Cables pass through a Ø45.2 mm tube in a turning robot joint and must be held at its front end, so that they twist only behind it. They lie in one row across the middle: Ø6, 5, 5, 4, 4 and 6 mm, at −14, −8, −2.5, 2.5, 7 and 12.5 mm from the axis. A Ø1.6 mm sensor lead runs 20.1 mm from the axis, square to the row. Plugs are already fitted, so nothing can be threaded through a closed hole. Two joints a robot use it, though in the second the cable at −14 mm is missing; 800 a year.

Fitted plugs mean that the grip has to open. It is a rubber disc with a slit 0.6 mm wide that runs from the rim through every cable hole; a second short slit serves the sensor lead. The disc is spread, closed round the cables and pressed into the tube.

Squeeze does the holding. The disc is 0.4 mm larger than the tube's bore, and each hole 0.2 mm smaller than its cable. EPDM 8 mm thick gives the cables some length to be held along, and bends without cutting their jackets.

Only 0.7 mm of rubber remains between neighbouring holes. A steel-rule die can't form webs and slits so fine, so the disc is laser cut from sheet. Using one pattern for both joints leaves an open hole in the second. That is acceptable, because the grip holds cables and doesn't seal.

The part in FreeCAD (millimetres):

```python
"""Cable grip 50."""

import FreeCAD as App
import Part
from FreeCAD import Vector

GRIP_THICK = 8
MOTOR_CABLES = {1: (6, 25), 2: (6, -14), 3: (6, 12.5), 4: (5, -8), 5: (4, 7), 6: (4, 2.5)}
BUS_CABLE = (5, -2.5)
THIN_CABLE = 1.6

count = 12
tube = (50.8, 2.8)  # diameter, wall
tube_bore = tube[0] - 2 * tube[1]
gauge_angle = 360 / count * (count // 4)  # the gauges' lead runs between two screw heads
gauge_r = tube_bore / 2 - 2.5


def gripped():
    """The cables that pass the first joint of this size."""
    return [BUS_CABLE, *[MOTOR_CABLES[j] for j in range(2, 7)]]


def make_cable_grip():
    """Strain relief: a slit rubber disc, drawn 0.4 over the tube's bore. It is opened round the cables once they are threaded, and pressed in with them on the bench."""
    radius, lanes = tube_bore / 2 + 0.2, gripped()
    grip = Part.makeCylinder(radius, GRIP_THICK)
    for thick, lane in lanes:
        grip = grip.cut(Part.makeCylinder(thick / 2 - 0.1, GRIP_THICK, Vector(lane, 0, 0)))
    first = min(lane for _, lane in lanes)
    grip = grip.cut(Part.makeBox(2 * radius, 0.6, GRIP_THICK, Vector(first, -0.3, 0)))

    gauge_hole = Part.makeCylinder(THIN_CABLE / 2 - 0.1, GRIP_THICK, Vector(gauge_r, 0, 0))
    gauge_slit = Part.makeBox(radius, 0.6, GRIP_THICK, Vector(gauge_r, -0.3, 0))
    for tool in (gauge_hole, gauge_slit):
        tool.rotate(Vector(0, 0, 0), Vector(0, 0, 1), gauge_angle)
        grip = grip.cut(tool)
    return grip


result = make_cable_grip()
Part.show(result)
```
